A small shelf slides into the nose of a toy car and carries add-on modules. Two upright ribs, 5.2 mm either side of the centre line, join its top plate to a stack of three sliding plates below. With x from the car's middle (the nose is negative) and z from the ground, the top plate's underside is at z 61.5, and its slot for the rib runs from x -58.5 to -48.3. The stack lies at z 52.5 to 58.5 and x -61 to -45, with slots from x -58.5 to -53. All plates are 2 mm thick. A sloped cover below is open for 6.5 mm each side of the centre line, and leaves room down to z 48.5. The shelf goes in toward the tail, and a hand pulls it out against its catches with up to 20 N. We make 20,000 ribs a year.

The rib has to hold four plates in a pile without glue. I cut it by laser from 2 mm plywood, with a tab up into the top plate and a leg, 5.5 mm wide, down through all three sliding plates. The slots grip both.

The leg ends at z 49.7, which is 2.8 mm below the stack and still clear of the cover. When the shelf is pulled out, each leg passes on 10 N about 3 mm below its root: 30 N mm on 10 mm³, or 3 MPa.

Ahead of the stack the rib comes down again as a nose, from x -68 to -61. Its rear edge lies against the plates' front edges, so a push on the nose drives the shelf home without loading the legs. A bar 3 mm high joins nose and leg above the stack.

The part in build123d (millimetres):

```python
"""Shelf rib, drawn flat: x is the car's x, y is the height from the ground, and the middle of the sheet is at z = 0."""

from build123d import *

PLY = 2
HALF = PLY / 2
MAIN_Z = 55.5
SHELF_Z = 62.5
SHELF_SPAN = (-66, -45)
SHELF_TAB = (-58.5, -48.3)
SHELF_NOSE = [(-64.3, SHELF_Z - HALF), (-68, 58.8), (-68, 53), (-65, 49.7)]
SLIDER_FRONT = -61
SHELF_LEG = (-58.5, -53)


def sheet(middle):
    """The two faces of a sheet."""
    return middle - HALF, middle + HALF


def outline(*points, mode=Mode.ADD):
    Polygon(*points, align=None, mode=mode)


def tab(xs, ys, mode=Mode.ADD):
    outline((xs[0], ys[0]), (xs[1], ys[0]), (xs[1], ys[1]), (xs[0], ys[1]), mode=mode)


def notch(xs, ys):
    tab(xs, ys, Mode.SUBTRACT)


with BuildPart() as rib:
    with BuildSketch():
        outline(*SHELF_NOSE, (SHELF_SPAN[1], SHELF_NOSE[-1][1]), (SHELF_SPAN[1], SHELF_Z - HALF))
        tab(SHELF_TAB, sheet(SHELF_Z))
        for xs in ((SLIDER_FRONT, SHELF_LEG[0]), (SHELF_LEG[1], SHELF_SPAN[1])):  # leaves a leg that passes through the sliders
            notch(xs, (SHELF_NOSE[-1][1], MAIN_Z + 3 * HALF))
    extrude(amount=HALF, both=True)

result = rib.part
```
